This piece joins a soft 2 mm silicone catheter to the filament that feeds it. It goes on by hand and comes off by hand, but must not release inside the feeding channel, whose bore is 3 mm.

Filament side: polymer, 2 mm ±0.03. A flat notch starts 1.1 mm behind its end, is 4.5 mm long and leaves 1.65 mm ±0.03.

Catheter side: a clear silicone tube, 2 mm bore, 2.5 mm outside, 7.4 mm long. Leave 6 mm of it free for the catheter's tail, which is cast inside it and round whatever anchor you provide. Air must get out as it is cast.

The pull is 0.5 N in service and 1 N in proof. The catheter's roll must stay known. Dry bench use, 30 a year. Walls under 0.6 mm are at your own risk.

Between a 2 mm filament and a 3 mm bore there is 0.5 mm a side, so a 0.6 mm wall is impossible. I print it in tough resin, mouth down, and accept 0.275 mm at the shank and 0.375 mm in the 2.9 mm collar.

The 2.15 mm socket only guides. A lance, 6.2 mm long and 1 mm wide, is cut free in its lower wall and presses 0.1 mm onto the notch's floor. It points away from the mouth, so a pull sets it deeper. A keel under the shank thickens its root to 0.375 mm. A quarter turn lifts it out, and it then stands too wide for the channel.

The window in the upper wall shows the roll.

The neck is 1.4 mm long with a 2.2 mm barb for the tube, and a 0.4 mm wide groove vents it. Beyond it a 4 mm prong, 1.1 mm thick with a 1.4 mm barb, anchors the tail.

The model, in build123d:

```python
"""Coupling. A latching socket for the filament at one end, a barbed neck and prong for the silicone at the other."""

from build123d import *

BODY_D = 2
FILAMENT_D = 2
NOTCH_LEAVES = 1.65
SHANK_D, SHANK_L = 2.7, 5.8
KEEL_D = 2.5  # a swelling under the shank, flush with the collar, that thickens the lance's root to 0.375
COLLAR_D, COLLAR_L, COLLAR_LEAD = 2.9, 3.6, 0.4  # the fingers hold it here
CONE_L, NECK_L = 0.6, 1.4
COUPLING_L = SHANK_L + COLLAR_L + CONE_L + NECK_L
WINDOW_FROM, WINDOW_L, WINDOW_W, WINDOW_R = 2, 3.6, 1, 0.3  # in the upper wall
SOCKET_D = FILAMENT_D + 0.15
SOCKET_L = 9.2
LANCE_FROM, LANCE_L, LANCE_W, LANCE_SLOT = 1.6, 6.2, 1, 0.4
LANCE_PRELOAD = 0.1  # on the notch's floor, so that the bite is the notch's depth however the print strays
HOOK_H, HOOK_RAMP, HOOK_LAND = 0.7, 3.7, 0.2
ROOT_FROM, ROOT_BLEND, ROOT_RISE = 0.8, 1.4, 0.3  # the slope from the round bore down to the lance's flat face
BACK_FROM = 2.6  # from here its back falls away, so that it clears the channel when it is latched
HOOK_AT = LANCE_FROM + LANCE_L
HOOK_GAP = NOTCH_LEAVES - LANCE_PRELOAD
NECK_D, NECK_BARB_D, NECK_TIP_D = 2.05, 2.2, 1.8  # a barb for the sleeve, whose ramp is the lead-in
VENT_W, VENT_DEPTH = 0.4, 0.4  # a groove in the neck lets the air out of the sleeve as the tail is cast
PRONG_D, PRONG_L, PRONG_ROOT = 1.1, 4, 0.15  # the tail is cast round it
BARB_D, BARB_L, BARB_TIP_D = 1.4, 1.2, 0.7
SLEEVE_D = 2.5


def prong():
    """The coupling's barbed anchor in the tail."""
    with BuildPart() as anchor:
        with BuildSketch():
            with BuildLine():
                Polyline(
                    (0, 0), (0, PRONG_D / 2 + PRONG_ROOT), (PRONG_ROOT, PRONG_D / 2), (PRONG_L - BARB_L, PRONG_D / 2),
                    (PRONG_L - BARB_L, BARB_D / 2), (PRONG_L, BARB_TIP_D / 2), (PRONG_L, 0),
                    close=True,
                )
            make_face()
        revolve(axis=Axis.X)
    return anchor.part


def coupling_blank():
    """The coupling's outside, from its rim to the end of its neck."""
    collar_end, neck_from = SHANK_L + COLLAR_L, COUPLING_L - NECK_L
    with BuildPart() as blank:
        with BuildSketch():
            with BuildLine():
                Polyline(
                    (0, 0), (0, SHANK_D / 2), (SHANK_L, SHANK_D / 2),
                    (SHANK_L + COLLAR_LEAD, COLLAR_D / 2), (collar_end, COLLAR_D / 2), (neck_from, SLEEVE_D / 2),
                    (neck_from, NECK_D / 2), (neck_from + NECK_L / 2, NECK_D / 2), (neck_from + NECK_L / 2, NECK_BARB_D / 2),
                    (COUPLING_L, NECK_TIP_D / 2), (COUPLING_L, 0),
                    close=True,
                )
            make_face()
        revolve(axis=Axis.X)
        with BuildSketch(Plane.YZ):
            with Locations((0, (KEEL_D - COLLAR_D) / 2)):
                Circle(KEEL_D / 2)
        extrude(amount=SHANK_L + COLLAR_LEAD)
    return blank.part


floor, crest = -SOCKET_D / 2, SOCKET_D / 2 - HOOK_GAP
with BuildPart() as coupling:
    add(coupling_blank())
    with Locations((COUPLING_L, 0, 0)):
        add(prong())
    with BuildSketch(Plane.YZ):
        Circle(SOCKET_D / 2)
    extrude(amount=SOCKET_L, mode=Mode.SUBTRACT)
    # The window is opposite the lance, and so marks the roll
    with BuildSketch():
        with Locations((WINDOW_FROM + WINDOW_L / 2, 0)):
            RectangleRounded(WINDOW_L, WINDOW_W, WINDOW_R)
    extrude(amount=COLLAR_D, mode=Mode.SUBTRACT)
    # The lance: its flat face and sloping back, its hook, and the slot that frees it
    with BuildSketch(Plane.XZ):
        Polygon((ROOT_FROM, floor + ROOT_RISE), (ROOT_FROM + ROOT_BLEND, floor), (HOOK_AT, floor), (HOOK_AT, floor + ROOT_RISE), align=None)
        Polygon((BACK_FROM, -COLLAR_D / 2), (BACK_FROM, -COLLAR_D), (HOOK_AT, -COLLAR_D), (HOOK_AT, crest - HOOK_H), align=None)
    extrude(amount=(LANCE_W + LANCE_SLOT) / 2, both=True, mode=Mode.SUBTRACT)
    with BuildSketch(Plane.XZ):
        Polygon((HOOK_AT - HOOK_LAND - HOOK_RAMP, floor), (HOOK_AT, floor), (HOOK_AT, crest), (HOOK_AT - HOOK_LAND, crest), align=None)
    extrude(amount=LANCE_W / 2, both=True)
    with BuildSketch():
        with Locations((LANCE_FROM + (LANCE_L + LANCE_SLOT) / 2, 0)), GridLocations(0, LANCE_W + LANCE_SLOT, 1, 2):
            SlotOverall(LANCE_L + LANCE_SLOT, LANCE_SLOT)
        with Locations((HOOK_AT + LANCE_SLOT / 2, 0)):
            Rectangle(LANCE_SLOT, LANCE_W + LANCE_SLOT)
    extrude(amount=-COLLAR_D, mode=Mode.SUBTRACT)
    # The vent runs out on the cone
    with BuildSketch():
        with BuildLine():
            Polyline(
                (COUPLING_L, BODY_D / 2 - VENT_DEPTH), (COUPLING_L - NECK_L, BODY_D / 2 - VENT_DEPTH),
                (SHANK_L + COLLAR_L, COLLAR_D / 2), (COUPLING_L, COLLAR_D / 2),
                close=True,
            )
        make_face()
    extrude(amount=VENT_W / 2, both=True, mode=Mode.SUBTRACT)

result = coupling.part
```
